Eight leads and hoses, 4 to 10 mm thick, roll in a loop at the rear of a printing machine as its head rises and falls by 345 mm. This part holds their upper run. It hangs from the head's rear cross bar, whose underside is 70 mm wide and has two tapped M6 holes for it, 50 mm apart on the centreline. Measured from the bar's centreline and underside, the leads lie side by side along the bar, their centres 60 to 123 mm behind and 60 mm below. They can slip off toward the rear if nothing holds them. Stay within 150 mm behind the centreline and 150 mm below the bar. Allow 50 N for their weight and a pull by hand. One is needed per machine, 30 a year.

A folded bracket suits a light load at this volume, since it needs no tool of its own. I cut it from 3 mm DC01 sheet, 80 mm wide, bend it three times and paint it.

The top flange lies against the bar. A web drops behind the bar to a shelf whose upper face is 6 mm under the leads' centres, enough for the 10 mm lead. The shelf is 94 mm deep inside, and a lip rises 22 mm above it at the rear to keep the leads from slipping off.

Two M6 screws, 50 mm apart, hold the flange on the bar's centreline. The shelf starts behind them, so a key reaches them straight from below. The 50 N acts about 92 mm behind the screws. It pulls the flange away from the bar's rear edge, so the sheet bends most at the screws, where the holes leave 80 - 2 x 6.6 = 66.8 mm of its width. That gives 4,600 / (66.8 x 3² / 6) = 46 MPa, a third of the 140 MPa at which the softest DC01 yields.

The model, in FreeCAD:

```python
"""Lead hanger, in the machine's coordinates: x runs along the bar, y to the rear and z up. The bar's centreline is at y = 1300 and its underside at z = 1070."""

import FreeCAD as App
import Part
from FreeCAD import Vector

CLEARANCE = {3: 3.4, 4: 4.5, 5: 5.5, 6: 6.6, 8: 9, 10: 11, 12: 13.5}


def both(size, middle=0):
    return (middle - size, middle + size)


DEPTH = 1280
MID = DEPTH / 2
FRAME_TOP = 778
SHEET_T = 2
DECK = FRAME_TOP + SHEET_T
BEAM_Z = 1120
TIE_Y = 660
TIE_H = 50
LEAD_HANGER_X = (1440, 1520)
LEAD_Z = (DECK + 50, BEAM_Z - 110)
LEAD_REAR = 1440
LEAD_HANGER_T = 3
LEAD_HANGER_SCREWS = [Vector(x, MID + TIE_Y, BEAM_Z - TIE_H - LEAD_HANGER_T) for x in both(25, sum(LEAD_HANGER_X) / 2)]


def outline(x, corners):
    """A face at x through corners (y, z), or (y, z, radius) where a square one is rounded."""
    points = [Vector(x, corner[0], corner[1]) for corner in corners]
    edges, starts, ends = [], [], []
    arcs = []
    for i, (point, corner) in enumerate(zip(points, corners)):
        if len(corner) > 2:
            radius = corner[2]
            back = (points[i - 1] - point).normalize() * radius
            ahead = (points[(i + 1) % len(points)] - point).normalize() * radius
            centre = point + back + ahead
            middle = centre + (point - centre).normalize() * radius
            starts.append(point + back)
            ends.append(point + ahead)
            arcs.append(Part.Arc(point + back, middle, point + ahead).toShape())
        else:
            starts.append(point)
            ends.append(point)
            arcs.append(None)
    for arc, end, start in zip(arcs, ends, starts[1:] + starts[:1]):
        if arc:
            edges.append(arc)
        edges.append(Part.LineSegment(end, start).toShape())
    return Part.Face(Part.Wire(edges))


def make_lead_hanger():
    top, shelf, y = BEAM_Z - TIE_H - LEAD_HANGER_T, LEAD_Z[1] - 6 - LEAD_HANGER_T, MID + TIE_Y
    t = LEAD_HANGER_T
    inside = 3
    outside = inside + t
    section = outline(LEAD_HANGER_X[0], [
        (y - 20, top),
        (y + 40, top, inside),
        (y + 40, shelf, outside),
        (LEAD_REAR, shelf, outside),
        (LEAD_REAR, shelf + 25),
        (LEAD_REAR - t, shelf + 25),
        (LEAD_REAR - t, shelf + t, inside),
        (y + 40 + t, shelf + t, inside),
        (y + 40 + t, top + t, outside),
        (y - 20, top + t),
    ])
    part = section.extrude(Vector(LEAD_HANGER_X[1] - LEAD_HANGER_X[0], 0, 0))
    # Clearance holes
    for place in LEAD_HANGER_SCREWS:
        part = part.cut(Part.makeCylinder(CLEARANCE[6] / 2, t + 2, place - Vector(0, 0, 1)))
    return part


result = make_lead_hanger()
Part.show(result)
```
